A framed solar panel forms the roof of a rover. A rail along each long side holds it to the deck, and users remove the panel often while the rails stay.

Datum: middle of the rail's outer face, at the deck's upper surface.

- Panel: 435 mm long, 30 mm high, 1.8 kg. Its top is 36 mm above the deck and its side 1.5 mm inside the datum face.
- Panel threads: M4, 19.5 mm up, at 0 and ±183 mm along.
- Deck threads: M4, 13 mm in, at 0 and ±183 mm along. The M4 screws there have heads 4 mm high.
- Panel widths vary by a millimetre or so.
- The rail may reach 25 mm in from the datum face.
- Outdoors, 400 a year.

The panel's underside is only 6 mm above the deck, and the deck screws lie beneath it. A folded foot of 1.5 mm sheet plus a 4 mm screw head takes 5.5 mm, so an L-section fits with 0.5 mm to spare. The 1.5 mm upright also fills the space beside the panel exactly.

The foot is 23 mm deep. Its holes are slots, 4.8 by 6.8 mm, running across the rover. Each rail can therefore move more than 1 mm either way to meet the panel before it is tightened. The panel covers the deck screws, so these are only nipped at first. The side screws draw the rails to the panel, which is then lifted off again so that a key reaches the deck screws. After that, three side screws a rail free the panel and the rails keep their place.

Aluminium 5052 is ample for half of 1.8 kg and resists weather under its powder coat. The rail is laser-cut with one bend. Its top is level with the panel at the ends and middle, and dips 7 mm between.

CAD program (OpenSCAD, mm):

```openscad
/* Panel rail. The outer face lies on z = 0, with y up from the deck and z inward.
TOP_Z, RAIL_Z, PANEL_TOP and RAIL_SCREW_Z are heights over the ground, and RAIL_FOOT_X counts from the rover's middle. */

$fn = 96;
eps = 0.01;

SKIN = 1.5;
CLEAR_M4 = 4.8;  // coarse, for the powder coat and the scatter of the bends
BODY_W = 350;
TOP_Z = 317;
LEDGE = 23;
PANEL_L = 435;
PANEL_TOP = 354.5;
RAIL_Z = TOP_Z + SKIN;
RAIL_DIP = 7;
RAIL_END_TAB = 49;
RAIL_MID_TAB = 30;
RAIL_RAMP = 8;
RAIL_SCREW_Y = [-183, 0, 183];
RAIL_SCREW_Z = 338;
RAIL_FOOT_X = 162;
RAIL_PLAY = 2;  // slots set the rails to the panel's width

end = PANEL_L / 2;
root = 2 * SKIN;  // from the outer mould line of the bend to the start of its radius
top = PANEL_TOP - RAIL_Z;
dip = top - RAIL_DIP;
tab = end - RAIL_END_TAB;
mid = RAIL_MID_TAB / 2;

// A flat from the bend up to height, with its two top corners rounded.
module flat(height, r) {
    hull() {
        translate([-end, root]) square([PANEL_L, height - r - root]);
        for (x = [-end + r, end - r])
            translate([x, height - r]) circle(r);
    }
}

module face() {
    linear_extrude(SKIN)
        difference() {
            flat(top, 5);
            for (side = [0, 1])
                mirror([side, 0])
                    polygon([
                        [tab, top + eps], [tab, top], [tab - RAIL_RAMP, dip],
                        [mid + RAIL_RAMP, dip], [mid, top], [mid, top + eps]
                    ]);
            for (y = RAIL_SCREW_Y)
                translate([y, RAIL_SCREW_Z - RAIL_Z]) circle(d = CLEAR_M4);
        }
}

// The bend along the lower edge, running a little into both flats.
module bend() {
    step = 360 / $fn;
    translate([-end, 0, 0])
        rotate([90, 0, 90])
            linear_extrude(PANEL_L)
                polygon([
                    [root + eps, 0],
                    for (a = [270:-step:180]) [root, root] + root * [cos(a), sin(a)],
                    [0, root + eps],
                    [SKIN, root + eps],
                    for (a = [180:step:270]) [root, root] + (root - SKIN) * [cos(a), sin(a)],
                    [root + eps, SKIN]
                ]);
}

module flange() {
    translate([0, SKIN, 0])
        rotate([90, 0, 0])
            linear_extrude(SKIN)
                difference() {
                    flat(LEDGE, 2);
                    for (y = RAIL_SCREW_Y)
                        translate([y, BODY_W / 2 - RAIL_FOOT_X])
                            hull()
                                for (play = [-RAIL_PLAY / 2, RAIL_PLAY / 2])
                                    translate([0, play]) circle(d = CLEAR_M4);
                }
}

union() {
    face();
    bend();
    flange();
}
```
